Driving the output gear of a model-aircraft servo is the task: 0.41 N m at that gear, or 64 N at the teeth. The output gear has 32 teeth of 20°, module 0.4, shift −0.4, at 8.4 mm centres. Measured up from this pinion's lower end, its teeth lie between z 0.4 and 3.4; a wheel that brings in 0.13 N m has its hub at z 3.8 to 5.1 and allows a hole up to 4.4 mm across. The pinion runs free on a fixed, hardened 1.48 mm pin, between another gear's end at z 0 and a fixed boss at z 5.25, in grease, and 30,000 are needed each year.

Ten teeth give 3.2:1 against the output gear. A profile shift of +0.4 matches the wheel's −0.4, and brings the root circle to 3.32 mm. Round a 1.5 mm bore that leaves 0.91 mm of steel under the teeth.

The pinion turns more often than its mate and bears the same 64 N, so I choose 16MnCr5, turned and hobbed from bar, then case-hardened. The bore gives 0.02 mm of play on the pin.

The wheel could sit on a plain round shoulder, but then friction alone would have to carry 0.13 N m. Instead the teeth run the full length and are only shortened to 4.4 mm over the last 1.3 mm. They drive the wheel by form, and the full teeth below make a shoulder for it.

At 5.1 mm long it has 0.15 mm of end play. Both ends are chamfered 0.3 mm, which guides the wheel on.

The part in build123d (millimetres):

```python
"""Third pinion, drawn upside down: z 0 is its upper end in the servo, where the wheel sits, and z 5.1 its lower end."""

import math
from collections import namedtuple
from build123d import *

LEAD_IN = 0.3
Gear = namedtuple("Gear", "module teeth shift backlash trim", defaults=(0, 0))
OUTPUT_MODULE = 0.4
SHIFT = 0.4  # contact ratio with the output gear: about 1.4
THIRD_PINION = Gear(OUTPUT_MODULE, 10, SHIFT)


def tip_d(gear):
    return gear.module * (gear.teeth + 2 + 2 * gear.shift) - gear.trim


def root_d(gear):
    return gear.module * (gear.teeth - 2.5 + 2 * gear.shift)


LONG_BORE = 1.5
BORE_BREAK = 0.1
GEAR_GAP = 0.4
FIRST_FACE, SECOND_FACE, THIRD_FACE, OUTPUT_FACE = 1.2, 1.2, 1.8, 3
FIRST_Z = 17.1
SECOND_Z = FIRST_Z + FIRST_FACE + GEAR_GAP
THIRD_Z = SECOND_Z + SECOND_FACE + GEAR_GAP
OUTPUT_Z = THIRD_Z + GEAR_GAP
TRAIN_TOP = OUTPUT_Z + OUTPUT_FACE + GEAR_GAP + THIRD_FACE
THIRD_RECESS = 0.5
THIRD_STUB_D = 4.4
THIRD_STUB_L = THIRD_FACE - THIRD_RECESS
THIRD_PINION_L = TRAIN_TOP - THIRD_RECESS - THIRD_Z
UP = (Align.CENTER, Align.CENTER, Align.MIN)


def polar(radius, angle):
    return Vector(radius * math.cos(angle), radius * math.sin(angle))


def gear_outline(gear, outside_d=None, tight=0.0):
    """Involute teeth, the first on +x; outside_d shortens them, and tight takes so much off every width, for a hole that grips."""
    pressure = math.radians(20)
    pitch_r = gear.module * gear.teeth / 2
    base_r, tip_r = pitch_r * math.cos(pressure), ((outside_d or tip_d(gear)) - tight) / 2
    root_r = (root_d(gear) - tight) / 2
    thickness = gear.module * (math.pi / 2 + 2 * gear.shift * math.tan(pressure)) - gear.backlash - tight

    def half(r):
        roll = math.acos(min(base_r / r, 1))
        return thickness / (2 * pitch_r) + math.tan(pressure) - pressure - math.tan(roll) + roll

    start_r, step, edges = max(base_r, root_r), 2 * math.pi / gear.teeth, []
    for k in range(gear.teeth):
        for side in (-1, 1):
            edges.append(Edge.make_three_point_arc(*(polar(r, k * step + side * half(r)) for r in (start_r, (start_r + tip_r) / 2, tip_r))))
            if start_r > root_r:
                edges.append(Edge.make_line(*(polar(r, k * step + side * half(r)) for r in (root_r, start_r))))
        edges.append(Edge.make_three_point_arc(*(polar(tip_r, k * step + side * half(tip_r)) for side in (-1, 0, 1))))
        edges.append(Edge.make_three_point_arc(*(polar(root_r, k * step + a) for a in (half(root_r), step / 2, step - half(root_r)))))
    return Face(Wire(edges))


def rim_chamfer(d, z, facing):
    """What a lead-in takes off the rim of diameter d at height z; the end faces up (1) or down (-1)."""
    with BuildPart() as ring:
        with BuildSketch(Plane.XZ):
            Polygon((d / 2 - LEAD_IN, z), (d / 2 + 0.1, z), (d / 2 + 0.1, z - facing * (LEAD_IN + 0.1)), align=None)
        revolve(axis=Axis.Z)
    return ring.part


gear = THIRD_PINION
length = THIRD_PINION_L
bore = LONG_BORE
stub_d = THIRD_STUB_D
stub_l = THIRD_STUB_L

with BuildPart() as part:
    extrude(gear_outline(gear), amount=length, dir=(0, 0, 1))
    if stub_l:
        with BuildSketch():
            Circle(tip_d(gear))
            Circle(stub_d / 2, mode=Mode.SUBTRACT)
        extrude(amount=stub_l, mode=Mode.SUBTRACT)
    add([rim_chamfer(stub_d or tip_d(gear), 0, -1), rim_chamfer(tip_d(gear), length, 1)], mode=Mode.SUBTRACT)
    Cylinder(bore / 2, length, align=UP, mode=Mode.SUBTRACT)
    chamfer(part.edges(Select.LAST).filter_by(GeomType.CIRCLE), BORE_BREAK)

result = part.part
```
